The drone needs at least 20 litres of petrol in one tank. It lies on rubber pads between a frame and the firewall, held by two 25 mm straps and by stops 600 mm apart.

Measure from the frame's rear face, the centreline and the pads' top. The front stop is at 24. The pod's walls, 130 up, stand 155 from the middle at the front and 127 at the rear. The wing's underside comes down to 181 near the front.

For service the tank slides forward through the frame's window. This is ±138 wide up to 144 high, then narrows straight to ±104 at 202.

On top, 564 back, sits a 70 mm flange on a rubber gasket of 44 bore, with six M4 screws on a 56 circle; its pick-up needs a 25 mm mouth. A vent bush for a 10 mm hole sits 54 back, 75 to the left. The screws must not open a leak. Loads reach 3 g. 100 a year.

Polyethylene resists petrol and survives knocks. At 100 a year I mould it rotationally: the tool is cheap, and the tank comes out in one piece without a seam.

It is 580 mm long and 170 mm high, and tapers from 262 mm wide in front to 236 at the rear, as the pod does. With a 3 mm wall it holds about 22 litres.

That leaves it room to grow. Petrol swells polyethylene by about 2% and moulding scatters by about 1%. A tank 598 long and 270 wide could grow by 18 mm where the stops leave 2, and by 8 where the window leaves 6. This one reaches at most 597 long, 270 wide and 175 high, and still fits the stops, the window and the wing. It lies midway between the stops. Strips of petrol-proof foam fill the 10 mm at each, and thinner ones replace them once the tank has grown.

The service window decides the long edges. A square upper corner would strike its sloping sides; a 45 mm radius passes with 9 mm to spare, and with 4 once the tank has grown. The ends have 10 mm radii, which help the powder to spread evenly; 20 mm would reach 5 mm under the flange.

The mouth, the vent's hole and six 6 mm holes are drilled afterwards in the flat top. The six are countersunk for closed-end blind nuts. Their closed ends seal the threads, and the flange's gasket covers their heads and seals round them, so no screw opens a path for fuel.

A level probe of 170 mm under the flange would hang only 1 mm above the floor, and would touch it in a tank moulded 1% small. I have asked the flange's designer for 164 mm.

The model, in build123d:

```python
"""Fuel tank. x points left, y aft and z up; the frame's rear face lies at y = -224 and the pads' top at z = 398."""

import math
from build123d import *

def circle_of(d, count, start=0):
    return [(d / 2 * math.cos(a), d / 2 * math.sin(a)) for k in range(count) for a in [math.radians(start + 360 * k / count)]]


RIVET_NUT = (6, 7, 8)  # M4: body, countersunk head, length as set
TANK_Y, TANK_HALF, TANK_Z, TANK_R, TANK_END_R, TANK_WALL = (-190, 390), (131, 118), (398, 568), 45, 10, 3  # as moulded; scatter and petrol can add 3%
TANK_MOUTH_Y = 340
TANK_MOUTH_D = 25
TANK_SCREWS = circle_of(56, 6, 30)
ELBOW_AT, ELBOW_BUSH = (75, -170, TANK_Z[1]), (10, 6)  # the vent leaves the tank's front, where the air gathers in flight; its bush's hole and bore


def pin(start, way, d, length, mode=Mode.ADD):
    """A cylinder from a point along a direction."""
    with Locations(Plane(start, z_dir=way).location):
        return Cylinder(d / 2, length, align=(Align.CENTER, Align.CENTER, Align.MIN), mode=mode)


def drill(start, way, d, depth):
    return pin(start, way, d, depth, Mode.SUBTRACT)


Z = Vector(0, 0, 1)


def symmetric(half):
    return Polygon(*half, *[(-x, z) for x, z in half[::-1]], align=None)


def tank_half(y):
    return TANK_HALF[0] + (TANK_HALF[1] - TANK_HALF[0]) * (y - TANK_Y[0]) / (TANK_Y[1] - TANK_Y[0])


def tank_body(wall=0.0):
    front, back = TANK_Y[0] + wall, TANK_Y[1] - wall
    with BuildPart() as body:
        with BuildSketch(Plane.XY.offset(TANK_Z[0] + wall)):
            symmetric([(tank_half(y) - wall, y) for y in (front, back)])
        extrude(amount=TANK_Z[1] - TANK_Z[0] - 2 * wall, dir=Z)
        fillet(body.edges().sort_by(SortBy.LENGTH)[-4:], TANK_R - wall)
        ends = body.faces().sort_by(Axis.Y)
        fillet(ends[0].edges() + ends[-1].edges(), TANK_END_R - wall)
    return body.part


with BuildPart() as tank:
    add(tank_body())
    add(tank_body(TANK_WALL), mode=Mode.SUBTRACT)
    drill((0, TANK_MOUTH_Y, TANK_Z[1]), -Z, TANK_MOUTH_D, 2 * TANK_WALL)
    drill(ELBOW_AT, -Z, ELBOW_BUSH[0], 2 * TANK_WALL)
    with Locations(*[(x, TANK_MOUTH_Y + y, TANK_Z[1]) for x, y in TANK_SCREWS]):
        CounterSinkHole(RIVET_NUT[0] / 2, RIVET_NUT[1] / 2, 2 * TANK_WALL, 90)

result = tank.part
```
